A welded stand carries an industrial robot arm. This is one of its four upright legs.

- It joins the underside of a 680 mm square top plate, 657 mm above the floor, to a foot plate 15 mm thick on the floor.
- Measured from the stand's centre, the leg's axis is at 261, 261 mm and the plate's edge at 340 mm. Leave a ledge there for a weld.
- An M20 thread at 205, 205 mm is tapped right through the top plate and must open freely below.
- Level rails, 70 and 100 mm wide, are welded against its sides.
- The arm tilts the stand with up to 3,600 N m and twists it with up to 2,400 N m. Four legs share this.
- Indoor use, painted. 800 a year.

The leg must be stiff in every direction and offer flat sides to the rails, so it is square tube in S235, which welds readily. It is sawn to 657 − 15 = 642 mm and needs no other work.

The M20 thread settles the width. Its edge is at 195 mm. A 140 x 4 tube would have its inner face exactly there. At 150 x 4 the inner face is at 190, which leaves 5 mm. The outer face is at 336, with a 4 mm ledge for the weld.

Strength is ample. Tilting over the diagonal puts 3,600 / 0.738 = 4.9 kN on one leg. Twisting pushes each leg sideways with 2,400 / (4 x 0.369) = 1.6 kN. Even without help from the rails, that bends it with about 1,040 N m, or roughly 13 MPa at its corners.

The model, in CadQuery:

```python
"""Stand leg, upright along Z. The origin is on the leg's own axis at half its length, 336 mm above the floor."""

import cadquery as cq

STAND_H = 680
STAND_T = 23
SOLE_T = 15
TUBE_WALL = 4
LEG = 150
LEG_L = STAND_H - STAND_T - SOLE_T
width = LEG
height = LEG
length = LEG_L

outer = cq.Workplane("XY").box(width, height, length).edges("|Z").fillet(2.5 * TUBE_WALL)
bore = (
    cq.Workplane("XY")
    .box(width - 2 * TUBE_WALL, height - 2 * TUBE_WALL, length)
    .edges("|Z")
    .fillet(1.5 * TUBE_WALL)
)

result = outer.cut(bore)
```
